- Closes the gearbox of a small servo, steadies the shafts' upper ends and carries the servo in its mount.
- Millimetres; z from the servo's floor, x from its middle.
- Deck below: 40.5×20.5, top z 25.2, lip 38.26×18.26×0.9.
- Bearing 6×12×3 at x 10, z 33.9-36.9: 212 N at stall, 444 N with a bad link direction. A 6 mm shaft passes up through it.
- Two flanged bushes, x -1 and -10.2: bodies 4.4×2.1 above z 34; 300 N on the first.
- Gears inside: 17.6 across at x 10, to z 30.8; 14.9 at x -1, to z 33.5; 15.4 at x -10.2, to z 26.2.
- Screws: 2 mm from below at (±18, ±8), tips z 29.7; 1.7×14 from above at (3.1, ±8.2), tips z 21.4, heads 3.6.
- Mount: face z 27.6, four 4.5 holes on 48.5×10.
- A lever sweeps above z 38.9.
- Label 10.4×16 on top.
- Dust, vibration; 20,000 a year.

The shape is a thin shell with strong places where loads enter, so I mould it in PA6-GF30 with 1.1 mm general walls.

The bearing has the highest load. Its seat is 11.98 mm, 0.02 tight, in a boss 16.2 mm across, which leaves about 2 mm of nylon round most of the ring's height. A shallow relief above keeps the inner ring from rubbing. The shaft leaves through a 6.2 mm hole. The boss ends at z 37.9, 1 mm under the lever.

The tabs are 2.5 mm thick with a 1 mm rib along the middle. Their holes open to the ends through 2.4 mm slots. The mould parts at the tabs' underside, which is also the mounting face.

The long screws cut 4.5 mm of thread in 1.7 mm pilots. Ribs beside the top screws carry their pull down to the deck. The label lies in a framed recess, so its edges are protected.

The model, in CadQuery:

```python
"""Gear cover."""

import cadquery as cq
from math import copysign, hypot, radians, tan

LENGTH, WIDTH, CORNER_R = 40.5, 20.5, 0.6
SEAM = 25.2
SHOULDER = 34.4
PLATEAU = 36.5
DRAFT, EDGE, LEAD_IN = 0.7, 0.15, 0.3
CASE_SCREW_X = 18
CASE_SCREW_Y = 8
CASE_POST_D = 4.2
CASE_SCREWS = [(i * CASE_SCREW_X, j * CASE_SCREW_Y) for i in (-1, 1) for j in (-1, 1)]
TOP_SCREWS = [(3.1, j * 8.2) for j in (-1, 1)]


def centres(a, b):
    (module, teeth_a, shift_a), (_, teeth_b, shift_b) = a, b
    return module * (teeth_a + teeth_b) / 2 + module * (shift_a + shift_b)


# gears: module, teeth, shift
HAT_PINION, THIRD_WHEEL = (0.4, 10, 0.4), (0.4, 36, -0.4)
THIRD_PINION, OUTPUT_WHEEL = (0.5, 10, 0.4), (0.5, 34, -0.4)
FIRST_PINION_L, THIRD_PINION_L = 3.7, 7
PRESS = 0.02
THRUST_PLAY = 0.05
END_PLAY = 0.1
OUTPUT_X = 10
MIDDLE_X = OUTPUT_X - centres(THIRD_PINION, OUTPUT_WHEEL)
OUTER_X = MIDDLE_X - centres(HAT_PINION, THIRD_WHEEL)
OUTPUT = (OUTPUT_X, 0)
MIDDLE = (MIDDLE_X, 0)
OUTER = (OUTER_X, 0)
BUSH_D = 4.4
BUSH_L = 2.1
BUSH_FLANGE = 0.3
BUSH_POCKET_D, BUSH_POCKET, BUSH_BOSS_D = BUSH_D - 2 * PRESS, BUSH_L + THRUST_PLAY, 7.2
DECK_FLOOR = 22.5
FIRST_PINION_Z = DECK_FLOOR + BUSH_FLANGE + THRUST_PLAY
THIRD_PINION_Z = FIRST_PINION_Z + FIRST_PINION_L + THRUST_PLAY
THIRD_PINION_TOP = THIRD_PINION_Z + THIRD_PINION_L
COVER_BUSH_Z = THIRD_PINION_TOP + END_PLAY + BUSH_FLANGE
UPPER_BEARING, UPPER_BEARING_Z = (6, 12, 3), 33.9  # MR126: bore, outside, width
RING_WALL = 0.45
RING_RELIEF = 0.15
COVER_WALL, END_TOP, SHOULDER_FROM, SHOULDER_TO, SHOULDER_BLEND = 1.1, 32.3, -8, 18.7, 30
PLATEAU_FOOT, PLATEAU_W, PLATEAU_DRAFT, PLATEAU_EDGE = 31, 18.5, 2.5, 0.25
NOSE_FOOT_X, NOSE_TOP_X, PANEL_W, PANEL_L, PANEL_DEPTH = -19.9, -15, 16.6, 4.9, 0.3
PANEL_R = 0.5
FRAME_X, FRAME_L, FRAME_W, FRAME_TOP, FRAME_RIM = -7.6, 11.9, 17.5, 37.2, 0.65
LABEL_Z = 37
BOSS_D, BOSS_TOP, CROWN_D, CROWN_TOP, SHAFT_HOLE_D = 13.6, 37.6, 11.8, 37.9, 6.2
BOSS_RIBS, BOSS_RIB_END, BOSS_RIB_W, BOSS_RIB_TOP = 6, 8.5, 0.8, 37.1
PAD_D, PAD_TOP = 4.5, 37
TOP_SEAT_Z, TOP_SEAT_D, TOP_POCKET_D = 35.4, 3.8, 4
TOP_BOSS_D, TOP_RIB, TOP_HOLE_D, BEARING_BOSS_D = TOP_POCKET_D + 2 * COVER_WALL, (4.2, 2.2), 1.85, 16.2
CASE_PILOT_D, CASE_PILOT_TOPS = 1.7, (31.9, 33.3)
TAB_Z, TAB_T, TAB_SPAN, TAB_W, TAB_R = 27.6, 2.5, 54.6, 19.2, 2
MOUNT_X, MOUNT_Y, MOUNT_D, MOUNT_SLOT = 48.5, 10, 4.5, 2.4
TAB_RIB_SPAN, TAB_RIB_W, TAB_RIB_H = 50.8, 1.2, 1
END_STEP_L, END_STEP, END_NOTCH, END_NOTCH_H = 1, 0.12, 0.45, 0.3


def level(z0, z1=None, x=0):
    """The workplane at height z0, facing toward z1."""
    return cq.Workplane(cq.Plane((x, 0, z0), (1, 0, 0), (0, 0, -1 if z1 is not None and z1 < z0 else 1)))


def post(places, d, z0, z1, draft=DRAFT):
    """Round bosses or holes, d across at z0 and narrowing toward z1."""
    end_d = d - 2 * abs(z1 - z0) * tan(radians(draft))
    return cone(places, d, end_d, z0, z1)


def cone(places, d0, d1, z0, z1):
    if d0 == d1:
        solid = cq.Solid.makeCylinder(d0 / 2, abs(z1 - z0))
    else:
        solid = cq.Solid.makeCone(d0 / 2, d1 / 2, abs(z1 - z0))
    return level(z0, z1).pushPoints(places).eachpoint(lambda place: solid.moved(place), True)


def bore(places, d, z0, z1, lead_in=0, draft=0):
    """Holes that open at z0, with a chamfer at the mouth."""
    holes = post(places, d, z0, z1, draft)
    if lead_in:
        holes = holes.add(
            cone(places, d + 2 * lead_in, d - 2 * lead_in, z0, z0 + 2 * lead_in * (1 if z1 > z0 else -1))
        )
    return holes


def rounded(length, width, radius):
    return cq.Sketch().rect(length, width).vertices().fillet(radius)


def pad(length, width, radius, z0, z1, x=0, draft=DRAFT):
    """A rounded rectangle at z0, narrowing toward z1."""
    return level(z0, z1, x).placeSketch(rounded(length, width, radius)).extrude(abs(z1 - z0), taper=draft)


def case_pad(inset, z0, z1, draft=DRAFT):
    return pad(LENGTH - 2 * inset, WIDTH - 2 * inset, CORNER_R, z0, z1, draft=draft)


def beyond(workplane):
    """All that lies in front of a workplane."""
    return workplane.rect(100, 100).extrude(50)


def cover_form(inset=0):
    """The cover's body and plateau, or the room that lies inset inside them."""
    nose_drop = inset * hypot(1, (PLATEAU - END_TOP) / (NOSE_TOP_X - NOSE_FOOT_X))
    plateau_w = PLATEAU_W - 2 * inset
    plateau = (
        level(PLATEAU_FOOT - inset, x=OUTPUT_X - LENGTH / 2)
        .slot2D(LENGTH + plateau_w, plateau_w)
        .extrude(PLATEAU - PLATEAU_FOOT, taper=PLATEAU_DRAFT)
        .cut(beyond(cq.Workplane(nose_plane(nose_drop))))
        .cut(beyond(cq.Workplane(cq.Plane((NOSE_FOOT_X + inset, 0, 0), (0, 1, 0), (-1, 0, 0)))))
    )
    if not inset:
        plateau = (
            plateau.edges()
            .filter(lambda edge: edge.Center().z > END_TOP + 1 and edge.BoundingBox().zmin > END_TOP - 0.1)
            .fillet(PLATEAU_EDGE)
        )

    form = case_pad(inset, SEAM, TAB_Z, draft=0).union(case_pad(inset, TAB_Z, SHOULDER - inset))
    for x_top, x_end in ((SHOULDER_FROM, -LENGTH / 2), (SHOULDER_TO, LENGTH / 2)):
        up = cq.Vector(SHOULDER - END_TOP, 0, x_end - x_top) * (1 if x_end > 0 else -1)
        slope = cq.Workplane(cq.Plane((x_top, 0, SHOULDER), (0, 1, 0), up)).workplane(offset=-inset)
        form = form.cut(beyond(slope))
    form = form.edges("|Y").edges(">Z").edges("<X").fillet(SHOULDER_BLEND - inset)
    if not inset:
        form = (
            form.faces()
            .filter(lambda face: face.normalAt().z > 0.5)
            .edges()
            .filter(lambda edge: abs(edge.Center().y) > WIDTH / 2 - CORNER_R or abs(edge.Center().x) > SHOULDER_TO + 1)
            .fillet(EDGE)
        )
    return form.union(plateau)


def nose_plane(drop=0):
    middle = ((NOSE_FOOT_X + NOSE_TOP_X) / 2, 0, (END_TOP + PLATEAU) / 2 - drop)
    return cq.Plane(middle, (0, -1, 0), (END_TOP - PLATEAU, 0, NOSE_TOP_X - NOSE_FOOT_X))


def make_room():
    return (
        cover_form(COVER_WALL)
        .cut(post(CASE_SCREWS, CASE_POST_D, PLATEAU, SEAM))
        .cut(post(TOP_SCREWS, TOP_BOSS_D, PLATEAU, COVER_BUSH_Z))
        # a grooved rib beside each top screw carries its pull down to the deck
        .cut(
            level(PLATEAU, SEAM)
            .pushPoints([(x, y + copysign(0.7, y)) for x, y in TOP_SCREWS])
            .placeSketch(cq.Sketch().rect(*TOP_RIB))
            .extrude(PLATEAU - SEAM, taper=0.5)
        )
        .cut(post([MIDDLE, OUTER], BUSH_BOSS_D, PLATEAU, COVER_BUSH_Z))
        .cut(post([OUTPUT], BEARING_BOSS_D, PLATEAU, COVER_BUSH_Z))
        .cut(post([((x + OUTPUT_X) / 2, y) for x, y in TOP_SCREWS], TOP_BOSS_D, PLATEAU, COVER_BUSH_Z))
        .cut(pad(OUTPUT_X - OUTER_X, COVER_WALL, 0.3, PLATEAU, COVER_BUSH_Z + 0.3, (OUTPUT_X + OUTER_X) / 2))
    )


def make_tabs():
    tab_top = TAB_Z + TAB_T
    # the tabs run out of the side walls and narrow toward their ends
    root_x, root_y = LENGTH / 2 - CORNER_R, WIDTH / 2 - 0.02
    end = [(root_x, -root_y), (TAB_SPAN / 2, -TAB_W / 2), (TAB_SPAN / 2, TAB_W / 2), (root_x, root_y)]
    outline = cq.Sketch().polygon([*end, *[(-x, -y) for x, y in end], end[0]]).vertices(">X or <X").fillet(TAB_R)
    rib = pad(TAB_RIB_SPAN, TAB_RIB_W, 0.45, tab_top, tab_top + TAB_RIB_H, draft=5)
    return (
        level(TAB_Z)
        .placeSketch(outline)
        .extrude(TAB_T, taper=1)
        .faces(">Z")
        .edges()
        .fillet(PLATEAU_EDGE)
        .cut(level(TAB_Z).rarray(MOUNT_X, MOUNT_Y, 2, 2).circle(MOUNT_D / 2).extrude(TAB_T))
        .cut(level(TAB_Z).rarray(MOUNT_X + MOUNT_D, MOUNT_Y, 2, 2).rect(MOUNT_D, MOUNT_SLOT).extrude(TAB_T))
        .union(rib.faces(">Z").edges().fillet(PLATEAU_EDGE))
    )


def make_gear_cover():
    bearing_top = UPPER_BEARING_Z + UPPER_BEARING[2]
    # under each tab the end stands back a little, and is notched at the seam
    end_steps = (
        level(SEAM)
        .rarray(LENGTH, 1, 2, 1)
        .rect(2 * END_STEP_L, WIDTH + 1)
        .extrude(TAB_Z - SEAM)
        .cut(case_pad(END_STEP, SEAM + END_NOTCH_H, TAB_Z, draft=0))
        .cut(case_pad(END_NOTCH, SEAM, TAB_Z, draft=0))
    )
    cover = cover_form().faces("<Z").edges().chamfer(EDGE).cut(end_steps).union(make_tabs())

    # sunk panel on the nose
    panel = (
        cq.Workplane(nose_plane(-PANEL_DEPTH))
        .rect(PANEL_W - 2 * PANEL_R, PANEL_L - 2 * PANEL_R)
        .offset2D(PANEL_R)
        .val()
    )
    cover = cover.cut(cq.Workplane(obj=cq.Solid.extrudeLinear(panel, [], cq.Vector(0, 0, -2 * PANEL_DEPTH))))

    # label frame and the pad over the middle pin
    cover = (
        cover.union(pad(FRAME_L, FRAME_W, 0.5, PLATEAU, FRAME_TOP, FRAME_X, draft=5))
        .union(post([MIDDLE], PAD_D, PLATEAU, PAD_TOP, draft=10))
        .cut(pad(FRAME_L - 2 * FRAME_RIM, FRAME_W - 2 * FRAME_RIM, 0.5, FRAME_TOP, LABEL_Z, FRAME_X))
    )

    # stepped bearing boss with its ribs
    boss_rib = pad(3, BOSS_RIB_W, 0.3, 0, BOSS_RIB_TOP - PLATEAU, draft=5).val()
    boss_ribs = (
        level(PLATEAU, x=OUTPUT_X)
        .polarArray(BOSS_RIB_END - 1.5, 0, 360, BOSS_RIBS)
        .eachpoint(lambda place: boss_rib.moved(place), True)
    )
    cover = (
        cover.union(post([OUTPUT], BOSS_D, PLATEAU, BOSS_TOP, draft=3))
        .union(post([OUTPUT], CROWN_D, BOSS_TOP, CROWN_TOP, draft=20))
        .union(boss_ribs)
    )

    # seats of the top screws
    cover = (
        cover.union(post(TOP_SCREWS, TOP_SEAT_D, SHOULDER, TOP_SEAT_Z))
        .cut(bore(TOP_SCREWS, TOP_POCKET_D, TOP_SEAT_Z, FRAME_TOP, draft=-DRAFT))
        .cut(make_room())
        .cut(bore(TOP_SCREWS, TOP_HOLE_D, TOP_SEAT_Z, SEAM, draft=-0.5))
    )
    for pair, top in zip((CASE_SCREWS[:2], CASE_SCREWS[2:]), CASE_PILOT_TOPS):
        cover = cover.cut(bore(pair, CASE_PILOT_D, SEAM, top, LEAD_IN, draft=0.5))
    return (
        cover.cut(bore([MIDDLE, OUTER], BUSH_POCKET_D, COVER_BUSH_Z, COVER_BUSH_Z + BUSH_POCKET, EDGE))
        .cut(bore([OUTPUT], UPPER_BEARING[1] - PRESS, COVER_BUSH_Z, bearing_top, LEAD_IN))
        .cut(bore([OUTPUT], UPPER_BEARING[1] - 3 * RING_WALL, bearing_top, bearing_top + RING_RELIEF))
        .cut(bore([OUTPUT], SHAFT_HOLE_D, bearing_top, CROWN_TOP))
    )


result = make_gear_cover()
```
